Under the carriage of a belt-driven actuator, one piece must clamp two ball races from below, pass the belt's 667 N to the carriage, and meet the rubber stops at both ends of travel.

Heights count from the races' undersides, lengths from the middle. The races with their end turns are 95 mm long. Two M5 screws come down at ±20 mm to pull this piece up, and a 6 mm thrust pin reaches 4.4 mm down in the middle. The belt, 18 mm wide, has its back at -5.5 mm and its tooth lands at -7.2. A toothed plate below grips it, with a 4.8 mm wide tongue up to -4.5 and M4 screws passing at ±30. Grease rises through 2 mm passages 9.5 mm either side of the centre. The stops are 12 mm across, centred at +4.5, and must be met at ±57.5. The chamber is 25.4 mm wide. Yearly need: 400.

The stops sit higher than the clamping face, so the piece becomes a long U: a flat bar under the races with an upright at each end. It is milled from 6061 bar in two set-ups.

It is 115 mm long to meet the stops and 24 mm wide, 0.7 mm clear of the chamber each side. The bay between the uprights is 95.2 mm. Each upright is 9.9 mm thick and rises 7.5 mm, past the middle of the stop.

Below, a way 18.4 mm wide centres both belt ends and presses their backs by 0.1 mm. That leaves 5.6 mm of metal for the M5 threads, a little over one diameter. The pin's hole is 6.02 mm, a slip fit; bearing pressure is 667 / (6 × 4.4) = 25 MPa. A 5 mm cross slot takes the tongue with 0.1 mm of play each side, so the belt's pull does not rest on the M4 screws.

CAD program (FreeCAD, mm):

```python
"""Belt bracket. X counts from its middle; Z counts from the base of the actuator's heads, so the races' undersides lie at Z = 57.5."""

import math

import FreeCAD as App
import Part
from FreeCAD import Vector

CLEAR = {3: 3.4, 4: 4.5, 5: 5.5, 6: 6.6}
GREASE_WAY = 2
BALL_Y = 18.5
BALL_Z = 62
TRACK_H = 9
TURN_R = 4.5
RETURN_Y = BALL_Y - 2 * TURN_R
RACE_L = 73
RACE_BOTTOM_Z = BALL_Z - TRACK_H / 2
BRACKET_SCREW_X = 20
THRUST_PIN_D = 6
THRUST_PIN_PLAY = 0.02
RETURN_L = 11
BELT_PITCH = 5
CORD = 0.57
BELT_BACK = 1.17
MAIN_TEETH = 16
MAIN_W = 18
AXLE_Z = 38.1


def pitch_r(teeth):
    return teeth * BELT_PITCH / (2 * math.pi)


BELT_LAND_Z, BELT_BACK_Z = AXLE_Z + pitch_r(MAIN_TEETH) - CORD, AXLE_Z + pitch_r(MAIN_TEETH) + BELT_BACK
GRIP_TEETH = 11
GRIP_SQUEEZE = 0.1
GRIP_SCREW_X = 6 * BELT_PITCH
TONGUE_W, TONGUE_TOP_Z, TONGUE_PLAY = 4.8, 53, 0.1  # the clamp's tongue rises between the belt's ends and keys into the bracket
BRACKET_L, BRACKET_W, BRACKET_TOP_Z = (2 * GRIP_TEETH + 1) * BELT_PITCH, 24, 65
BRACKET_BAY, BELT_WAY, KEY_SLOT_Z = RACE_L + 2 * RETURN_L + 0.2, MAIN_W + 0.4, TONGUE_TOP_Z + TONGUE_PLAY
SIDES = (-1, 1)


def block(length, width, height, top_z):
    """A box centred on X and Y, with its top at top_z."""
    return Part.makeBox(length, width, height, Vector(-length / 2, -width / 2, top_z - height))


def hole(d, depth, x, y):
    return Part.makeCylinder(d / 2, depth, Vector(x, y, RACE_BOTTOM_Z - depth))


high = RACE_BOTTOM_Z - BELT_LAND_Z
bracket = block(BRACKET_L, BRACKET_W, BRACKET_TOP_Z - BELT_LAND_Z, BRACKET_TOP_Z)
bracket = bracket.cut(block(BRACKET_BAY, BRACKET_W, BRACKET_TOP_Z - RACE_BOTTOM_Z, BRACKET_TOP_Z))
# the way that centres both ends of the belt
bracket = bracket.cut(block(BRACKET_L, BELT_WAY, high, BELT_BACK_Z - GRIP_SQUEEZE))
bracket = bracket.cut(block(TONGUE_W + 2 * TONGUE_PLAY, BRACKET_W, high, KEY_SLOT_Z))
for d, x, y in ((5, BRACKET_SCREW_X, 0), (CLEAR[4], GRIP_SCREW_X, 0), (GREASE_WAY, 0, RETURN_Y)):
    for s in SIDES:
        bracket = bracket.cut(hole(d, high, s * x, s * y))
bracket = bracket.cut(hole(THRUST_PIN_D + THRUST_PIN_PLAY, high, 0, 0))

result = bracket.removeSplitter()
Part.show(result)
```
